On the wheel shaft of a driverless cart, something must fill the gap between the outer of two 6004 bearings and the wheel's hub, so that one M8 end screw can clamp the whole stack with up to 15 kN. The shaft is 20 mm thick. The bearing's inner ring measures 27 mm across its face, and the outer ring and seal beside it stand still. From the bearing's face, the bearing housing sticks out another 4 mm. The hub is a 72 mm disc that turns right in front of it and mustn't touch. It all turns at 100 rpm. 400 a year.

The length comes from the housing. It stands 4 mm past the bearing, so a 5 mm ring keeps the hub 1 mm clear of it.

The ring may press only on the part of the bearing that turns. At 26 mm outside it stays within the 27 mm inner ring and can't rub on the seal. A bore of 20.2 slides over the shaft without centring on it, so the faces alone settle how the stack sits.

With 0.3 mm chamfers taken off, the end faces keep about 167 mm². Under 15 kN that's 90 MPa, so I take C45, which bears that with a wide margin. The chamfers also keep burrs from tilting the hub. It is turned from bar and parted off, with both ends the same so that it can't go on the wrong way, then blackened, which hardly changes its length.

The part in CadQuery (millimetres):

```python
"""Shaft spacer."""

import cadquery as cq

BEARING_BORE = 20
COLLAR_D = 26
SPACER_L = 5

result = (
    cq.Workplane("XY")
    .circle(COLLAR_D / 2)
    .circle((BEARING_BORE + 0.2) / 2)
    .extrude(SPACER_L)
    # a chamfer at each end of the outside diameter, a lead-in at each end of the bore
    .faces("<Z or >Z")
    .edges()
    .chamfer(0.3)
)
```
